Inside a busbar trunking section, an M6 screw clamps the 3 mm aluminium web to the tinned copper earth bar with 7.5 kN, and this part fills the gap between them to make a second earth bond, carrying at most 12.5 kA for 1 s. Measured from the web's inner face, the bar's near face is at 7.62 mm; the web has an 8 mm hole, and in line with it the 4.76 mm thick bar has an 8.7 mm hole, whose last 0.9 mm is taken by the screw's nut. The part is laid on the bar before the web closes over it, in a 24 mm round pocket of a plastic block that may sit 2 mm off centre, and it must stay pressed for decades at -15 to 120 °C; 1,200 a year are required.

The screw's force and the fault current both have to pass through this one piece, so it is solid metal over the full 7.62 mm gap and no plastic is clamped. I turn it from ETP copper bar and tin it, which keeps bare copper off the aluminium web.

With the pocket 2 mm off centre, 20 mm is the largest diameter that always clears. Less the 6.4 mm bore for the screw, that leaves π/4 × (20² - 6.4²) = 282 mm² of copper. At 12,500/282 = 44 A/mm² it warms by about 2.4e-8 × (44e6)²/3.45e6 = 13 K in the second. The shoulder bears on the bar over 236 mm², at 7,500/236 = 32 MPa.

A spigot of 8.5 mm diameter enters the bar's hole with 0.1 mm of play all round. It keeps the bore in line with the nut while the web closes and hides it. At 3.5 mm long it stops 0.36 mm short of the nut's shank. A plain 0.2 mm fillet at the spigot's root would be wider than the play and land on the edge of the bar's hole, which would hold the shoulder off by 0.03 mm when centred and by up to 0.2 mm on one side when the spigot touches the hole. So I turn a groove there instead, 1 mm wide from the shoulder and 7.9 mm in diameter at its floor, with corner radii of 0.2 mm at most. These end at a diameter of 7.9 + 2 × 0.2 = 8.3 mm, within the spigot's own 8.5 mm, so they clear the hole's edge even when the spigot touches it, and the shoulder bears on its full 236 mm². The groove leaves a wall of (7.9 - 6.4)/2 = 0.75 mm round the bore, which is enough, since the spigot only guides and the screw's force passes through the shoulder. The outer edges and the bore's have 0.3 mm chamfers.

The part in CadQuery (millimetres):

```python
"""Earth spacer. z = 0 lies on the web."""

import cadquery as cq

WIDTH = 132
WALL = 3
RECESS = 17
WEB_OUT = WIDTH / 2 - RECESS
WEB_IN = WEB_OUT - WALL
BAR_COUNT = 5
BAR_T = 4.76  # half-hard stock strip, 3/16 inch
BLADE_PITCH = 18
BLADE_X = (BAR_COUNT - 1) * BLADE_PITCH / 2 + BAR_T / 2  # outer faces of the outer blades
CLINCH_HOLE = 8.7
EARTH_SPACER_D, EARTH_BORE = 20, 6.4
EARTH_SPACER_L = WEB_IN - BLADE_X  # proud of the clamp block, so that the screw clamps metal only
SPIGOT_D, SPIGOT_L = CLINCH_HOLE - 0.2, 3.5  # in the earth bar's hole, behind the clinch nut
GROOVE_D, GROOVE_L, GROOVE_R = 7.9, 1, 0.2  # at the spigot's root, so that the shoulder seats clear of the hole's edge
EARTH_CHAMFER = 0.3

# A second, bolted bond between housing and earth bar; its spigot keeps it in line with the nut
spacer = (
    cq.Workplane("XY")
    .circle(EARTH_SPACER_D / 2)
    .extrude(EARTH_SPACER_L)
    .faces(">Z")
    .workplane()
    .circle(GROOVE_D / 2)
    .extrude(GROOVE_L)
    .faces(">Z")
    .workplane()
    .circle(SPIGOT_D / 2)
    .extrude(SPIGOT_L - GROOVE_L)
    .faces(">Z")
    .workplane()
    .hole(EARTH_BORE)
)

# both corners of the groove's floor
spacer = spacer.edges(cq.selectors.RadiusNthSelector(1)).fillet(GROOVE_R)
# both end faces, then the rim of the shoulder
spacer = spacer.faces("<Z or >Z").edges().chamfer(EARTH_CHAMFER)
spacer = spacer.edges(cq.selectors.RadiusNthSelector(-1)).edges(">Z").chamfer(EARTH_CHAMFER)

result = spacer
```
